- Closes a motor opening on an axis when no motor is fitted there. Depths are from the housing's side face.
- Opening: a recess 69 mm across and 3 mm deep, then a 48 mm bore. The bore widens to 50 mm between 12.5 and 16 mm down.
- A turning shaft end, 29.8 mm across, stands in the middle, 7 mm below the face.
- It must not stand out of the face, must keep out solids of 1 mm and more (IP40), and must stay in when the axis is knocked or shaken.
- Users remove it with a small screwdriver and may put it back.
- 10 to 50 °C. 3,200 a year.

The recess has a flat floor, so a plain 3 mm disc lying on it closes the opening and ends flush. At 68.6 mm it has 0.2 mm of play all round, well inside what IP40 allows.

To hold it, two fingers reach down the 48 mm bore, clear of the shaft, and catch where it widens. Each is 12 mm wide and 1.6 mm thick, with a barb that stands 0.5 mm past the bore. The barb's upper side is a 45° ramp, so a firm pull frees it without breaking the finger.

A flush disc gives no grip. One notch in the rim, 6 mm wide, takes the blade, and the disc is relieved behind it so that the blade finds an edge.

I mould it in ABS, which is tough enough for the fingers. The barbs need two slides in the tool.

The model, in FreeCAD:

```python
"""Sealing disc. It lies on the floor of the motor recess; two fingers catch in the undercut behind it. +Y is up."""

import math
import FreeCAD as App
import Part
from FreeCAD import Vector

MOUTH_D = 48
RECESS_D = 69  # H7, centres the motor kit
RECESS_DEPTH = 3
UNDERCUT_DEPTH = 12.5
DRAFT = 1
DISC_PLAY, DISC_DRAFT = 0.2, 1
FINGER_W, FINGER_T, FINGER_PLAY, FINGER_BARB, BARB_H = 12, 1.6, 0.1, 0.5, 3
LEVER_W, LEVER_NOTCH, LEVER_RELIEF = 6, 0.5, (4, 1.2)  # a blade goes in here to lever the disc out


def both_halves(half):
    """A closed outline from the corners of its right half."""
    return [*half, *[(-a, b) for a, b in reversed(half) if a]]


def outline(corners):
    """A face on the YZ plane from its corners."""
    points = [Vector(0, a, b) for a, b in corners]
    return Part.Face(Part.makePolygon([*points, points[0]]))


def finger_section():
    """(radius, z) corners of a finger of the disc: its stem, a ramp of 45 degrees that lets go, the crest and the lead-in."""
    r, out = MOUTH_D / 2 - FINGER_PLAY, FINGER_PLAY + FINGER_BARB
    top, lean = FINGER_PLAY - UNDERCUT_DEPTH, UNDERCUT_DEPTH * math.tan(math.radians(DRAFT))
    return [(r, -RECESS_DEPTH), (r, top), (r + out, top - out), (r + out, top - out - 0.3), (r - 0.3, top - BARB_H),
            (r - FINGER_T + lean, top - BARB_H), (r - FINGER_T, -RECESS_DEPTH)]


r = RECESS_D / 2 - DISC_PLAY
rim, lean = r - RECESS_DEPTH * math.tan(math.radians(DISC_DRAFT)), UNDERCUT_DEPTH * math.tan(math.radians(DRAFT))

# The ring starts at +Y, so its seam stays clear of the fingers
ring = outline(finger_section()).revolve(Vector(0, 0, 0), Vector(0, 0, 1), 360)
width = outline(both_halves([(FINGER_W / 2, -RECESS_DEPTH), (FINGER_W / 2 - lean, -UNDERCUT_DEPTH - BARB_H)]))
width = width.translated(Vector(-RECESS_D, 0, 0)).extrude(Vector(2 * RECESS_D, 0, 0))
fingers = ring.common(width)

disc = Part.makeCone(r, rim, RECESS_DEPTH, Vector(0, 0, -RECESS_DEPTH))
disc = disc.fuse(fingers).removeSplitter()

# Behind the notch the disc is relieved, so that the blade finds an edge
notch = Part.makeBox(LEVER_W, 2 * LEVER_NOTCH, RECESS_DEPTH,
                     Vector(-LEVER_W / 2, rim - LEVER_NOTCH, -RECESS_DEPTH))
relief = Part.makeBox(LEVER_W, 2 * LEVER_RELIEF[0], LEVER_RELIEF[1],
                      Vector(-LEVER_W / 2, rim - LEVER_RELIEF[0], -RECESS_DEPTH))
disc = disc.cut(notch).cut(relief).removeSplitter()

result = disc
Part.show(result)
```
